Each pole of a C13 connector needs a piece that grips the device's pin, 2 × 4 mm and 16 long, and passes 15 A to a flat brass tail. Take the pin's axis at the connector's face as datum, with x across the pin's thickness: the pin enters through a window 2.5 mm wide that ends 5 mm deep, and the tail's end lies 27 mm deep, 3.2 mm wide in x and from y 1 to 3. The plastic pocket around it runs from 5 to 37 mm deep and is 5 mm wide in x; it spans y ±2.7 down to 15.7 mm, and from −4 to 3.4 where the tail is. Three of these together must hold the adapter with 10 to 50 N through 1,000 insertions, with pins at up to 70 °C, and 300,000 are needed a year.

The grip must come from the metal's own spring and last when warm, so I use spring-temper phosphor bronze, 0.8 mm thick and nickel plated; brass would relax. It is cut and curled in a progressive die, then closed to a U with an inside radius of 1.6 mm, two thicknesses.

The U's legs straddle the tail's edges and are welded there over 5 mm. Its sides run on as two leaves, 3 mm wide, that lean in to a gap of 1.3 mm. The pin spreads each by 0.35 mm, at an estimated 8.5 N, to be measured. At a friction of 0.2 to 0.3 that is 3.4 to 5.1 N a contact, so three of nominal size just pass the 10 N.

The lips curl out to 2.5 mm, as wide as the window. The fold is 4 mm high in the middle and rises toward the leaves in a saddle, which spreads their load. The leaves give the current 4.8 mm².

The part in CadQuery (millimetres):

```python
"""Contact. The origin is on the pin's axis, at the legs' ends, 32 mm deep from the connector's face; z points toward the face."""

import math
import cadquery as cq

SLOT_OFFSET = 4
BLADE_T = 2
BLADE_OFFSET = 8
LAP = 5
STRIP_T, FOLD_R, LEAF_R = 0.8, 1.6, 2.4
LEG_L, LEG_STEP, LEG_R, FOLD_H, SADDLE_H = 9.5, 1, 0.5, 4, 2.5
LEAF_W, LEAF_ROOT, LEAF_L, LEAF_LEAN = 3, 0.3, 7.7, 6.8
LIP_W, LIP_CURL = 1.8, 36
LEG_EDGE = (BLADE_OFFSET + BLADE_T - SLOT_OFFSET) / 2  # from the pin's axis: the legs are flush with the blade's outer face
FOLD_TOP = LEG_L + FOLD_H
LEAN_Z = FOLD_TOP + SADDLE_H + LEAF_ROOT


def both_sides(half):
    """The corners of a symmetric outline, from those of its +x half."""
    return half + [(-x, y) for x, y in reversed(half)]


def polar(centre, radius, angle):
    """The point at a radius and an angle in degrees from a centre."""
    a = math.radians(angle)
    return centre[0] + radius * math.cos(a), centre[1] + radius * math.sin(a)


def make_contact():
    """The leaves are drawn free, 1.3 apart; a pin 2 thick springs each by 0.35 at about 8.5 N. The lips open as wide as the slot."""
    side, bend_r, edge = FOLD_R + STRIP_T / 2, LEAF_R + STRIP_T / 2, LEAF_W / 2
    fold_outer, bend_outer = FOLD_R + STRIP_T, LEAF_R + STRIP_T

    fold = (
        cq.Workplane("XY", origin=(0, -edge, 0))
        .moveTo(-fold_outer, 0)
        .threePointArc((0, -fold_outer), (fold_outer, 0))
        .lineTo(FOLD_R, 0)
        .threePointArc((0, -FOLD_R), (-FOLD_R, 0))
        .close()
        .extrude(LEAN_Z)
    )

    # a saddle between the leaves spreads their load over the fold
    section = cq.Workplane("YZ").center(-side, SADDLE_H).rect(2 * STRIP_T, 2 * SADDLE_H).val()
    saddle = cq.Solid.makeLoft(
        [
            section.moved(cq.Location((0, -edge, FOLD_TOP + SADDLE_H * (turn / 90) ** 2), (0, 0, turn)))
            for turn in range(-100, 101, 20)
        ]
    )
    fold = fold.cut(cq.Workplane(obj=saddle))

    # centres of the bends at the leaf's root and at its lip
    lean = (side - bend_r, LEAN_Z)
    lip = polar(polar(lean, 2 * bend_r, LEAF_LEAN), LEAF_L, LEAF_LEAN + 90)
    lip_mid = (LEAF_LEAN - LIP_CURL) / 2
    leaves = (
        cq.Workplane("XZ", origin=(0, -edge, 0))
        .moveTo(FOLD_R, 0)
        .lineTo(fold_outer, 0)
        .lineTo(fold_outer, LEAN_Z)
        .threePointArc(polar(lean, bend_outer, LEAF_LEAN / 2), polar(lean, bend_outer, LEAF_LEAN))
        .lineTo(*polar(lip, -LEAF_R, LEAF_LEAN))
        .threePointArc(polar(lip, -LEAF_R, lip_mid), polar(lip, -LEAF_R, -LIP_CURL))
        .lineTo(*polar(lip, -bend_outer, -LIP_CURL))
        .threePointArc(polar(lip, -bend_outer, lip_mid), polar(lip, -bend_outer, LEAF_LEAN))
        .lineTo(*polar(lean, LEAF_R, LEAF_LEAN))
        .threePointArc(polar(lean, LEAF_R, LEAF_LEAN / 2), (FOLD_R, LEAN_Z))
        .close()
        .extrude(-edge - LEG_EDGE)
        .mirror("YZ", union=True)
    )

    throat, tip = polar(lip, -bend_r, LEAF_LEAN)[1], polar(lip, -bend_r, -LIP_CURL)[1]
    taper = both_sides([(edge, throat), (LIP_W / 2, tip), (LIP_W / 2, tip + STRIP_T)])
    outline = (
        cq.Workplane("YZ", origin=(-LEAF_W, 0, 0))
        .polyline([(-edge, 0), (LEG_EDGE, 0), (LEG_EDGE, LAP + LEG_STEP), (edge, LAP + 2 * LEG_STEP), *taper,
                   (-2 * LEAF_W, throat), (-2 * LEAF_W, LEG_L), (-edge, LEG_L)])
        .close()
        .extrude(2 * LEAF_W)
        .edges(cq.selectors.NearestToPointSelector((0, -edge, LEG_L)))
        .fillet(LEG_R)
    )
    return fold.union(leaves).intersect(outline)


result = make_contact()
```
